The plastic hood of a stacker needs a support under its top. The hood's skins are 3 mm thick and slope down 11° toward the front. At the steel bulkhead behind them, their upper face is 830 mm above the floor.

The bulkhead's front face offers four M8 threads, 100 and 240 either side of the centre line, at a height of 772.

Measured down the slope from a line 1 ahead of the bulkhead, and out from the centre line, the covers are held at these points with M6 screws from above:

- side hoods: 45/248 and 165/248
- front brow: 259/70
- tiller cowl: 130/200

The hoods' tops are flat out to 259 and fall away beyond. The tiller's column, 90 in diameter, rises through the support, centred 49 ahead of the bulkhead. It stands on a steel deck 120 wide, welded to the bulkhead's front at heights from 778 to 790. People lean on the hood: take 200 N at the front. There is no reaching underneath once the covers are on.

One sheet with one bend does the job: a flange against the bulkhead, and a shelf that follows the skins' underside. The fold closes to 79°, because the shelf falls by 11°. It is laser-cut from 4 mm S235, bent, and zinc plated.

The shelf is 518 wide, as far as the hoods lie flat. It reaches 272 down the slope, just past the brow's screws, and its front corners are cut away.

An opening 144 wide and 130 long clears the column, and parts the flange in two, one half on each side of the deck. Beside it 374 mm of sheet remain, so 200 N at the front gives about 200 × 267 / 997 mm³ = 54 MPa, and some 5 mm of give, the flange's own bending included.

Nobody can hold a nut below, so the eight cover points are 8.7 mm holes for clinched nuts and standoffs. The flange has four 9 mm holes for the M8 screws.

The part in build123d (millimetres):

```python
"""Hood frame. Under the hood's top flanges, on their slope.
The origin is on the hoods' upper face, on the centre line, 1 ahead of the bulkhead; x runs down the slope, and z stands square to it."""

import math
from build123d import *

SIDES = (-1, 1)
CLEAR = {3: 3.4, 4: 4.5, 5: 5.5, 6: 6.6, 8: 9, 10: 11, 12: 13.5, 16: 17.5}
CLINCH_HOLE = 8.7
BAY_X = (152, 426)
WALL_T = 10
FRONT_WALL = BAY_X[1] + WALL_T
SKIN_T = 3
HOOD_REAR = 437
HOOD_TOP = 830
HOOD_SLOPE = 11
SLOPE = Plane((HOOD_REAR, 0, HOOD_TOP), x_dir=(math.cos(math.radians(HOOD_SLOPE)), 0, -math.sin(math.radians(HOOD_SLOPE))),
              z_dir=(math.sin(math.radians(HOOD_SLOPE)), 0, math.cos(math.radians(HOOD_SLOPE))))
HOOD_SEAT = 259
HOOD_SCREWS, BROW_SCREWS, COWL_SCREWS = [(45, 248), (165, 248)], [(259, -70), (259, 70)], [(130, -200), (130, 200)]  # on the slope
HOOD_FRAME_T, HOOD_FRAME_HOLES = 4, [(s * y, 772) for s in SIDES for y in (100, 240)]
CUT, KEEP = Mode.SUBTRACT, Mode.INTERSECT
DOWN = (0, 0, -1)
FORE = (1, 0, 0)
SITS = (Align.CENTER, Align.CENTER, Align.MIN)


def facing(point, way, across=None):
    return Location(Plane(point, x_dir=across, z_dir=way))


def both(half, flip=0):
    """Half an outline and its mirror image; flip is the coordinate that changes sign."""
    return [*half, *[tuple(-v if k == flip else v for k, v in enumerate(c)) for c in reversed(half)]]


def outline(*corners):
    """A face through corners (u, v) or (u, v, radius)."""
    points, runs = [Vector(c[0], c[1]) for c in corners], []
    for k, c in enumerate(corners):
        p = points[k]
        a, b = (points[k - 1] - p).normalized(), (points[(k + 1) % len(points)] - p).normalized()
        if len(c) > 2 and c[2]:
            half = math.acos(a.dot(b)) / 2
            runs.append((p + a * (c[2] / math.tan(half)), p + (a + b).normalized() * (c[2] / math.sin(half) - c[2]), p + b * (c[2] / math.tan(half))))
        else:
            runs.append((p,))
    edges = []
    for run, after in zip(runs, runs[1:] + runs[:1]):
        if len(run) == 3:
            edges.append(Edge.make_three_point_arc(*run))
        if (after[0] - run[-1]).length > 1e-6:
            edges.append(Edge.make_line(run[-1], after[0]))
    face = Face(Wire(edges))
    return face if face.normal_at().Z > 0 else -face


def folded(path, t, r):
    """The section of bent sheet: one face runs along path, the metal lies to its left, r is the inside radius."""
    points = [Vector(*p) for p in path]
    normals = [Vector(0, 0, 1).cross(b - a).normalized() for a, b in zip(points, points[1:])]
    near, far = [], []
    for k, p in enumerate(points):
        m, n = normals[max(k - 1, 0)], normals[min(k, len(normals) - 1)]
        q, turn = p + (m + n) * (t / (1 + m.dot(n))), m.cross(n).Z
        radii = (0, 0) if abs(turn) < 1e-9 else (r + t, r) if turn > 0 else (r, r + t)
        near.append((p.X, p.Y, radii[0]))
        far.append((q.X, q.Y, radii[1]))
    return outline(*near, *reversed(far))


def pegs(points, way, d, length, mode=Mode.ADD):
    with Locations(*[facing(p, way) for p in points]):
        Cylinder(d / 2, length, align=SITS, mode=mode)


def bores(points, way, d, depth):
    pegs(points, way, d, depth, CUT)


def lifted(points, z=0):
    return [(u, v, z) for u, v in points]


def push(plane, face, start, end, mode=Mode.ADD):
    """Extrudes a face that is drawn on plane, from start to end along its normal."""
    extrude(plane.offset(start) * face, amount=end - start, dir=plane.z_dir, mode=mode)


top = -SKIN_T
wall = [SLOPE.to_local_coords(Vector(FRONT_WALL, 0, z)) for z in (756, 800)]
corner = wall[0] + (wall[1] - wall[0]) * ((top - wall[0].Z) / (wall[1].Z - wall[0].Z))
with BuildPart() as p:
    push(Plane.XZ, folded([(272, top), (corner.X, top), (wall[0].X, wall[0].Z)], HOOD_FRAME_T, 5), -HOOD_SEAT, HOOD_SEAT)
    push(Plane.XY, outline(*both([(-20, HOOD_SEAT), (205, HOOD_SEAT, 20), (245, 215, 20), (272, 90, 20)], 1)), -100, 10, KEEP)
    push(Plane.XY, outline((-20, -72), (130, -72, 15), (130, 72, 15), (-20, 72)), -100, 10, CUT)
    bores(lifted([(u, s * v) for u, v in HOOD_SCREWS for s in SIDES] + BROW_SCREWS + COWL_SCREWS, top), DOWN, CLINCH_HOLE, HOOD_FRAME_T)
    bores([SLOPE.to_local_coords(Vector(FRONT_WALL, y, z)) for y, z in HOOD_FRAME_HOLES], SLOPE.to_local_coords(Vector(FORE) + SLOPE.origin), CLEAR[8], HOOD_FRAME_T)

result = p.part
```
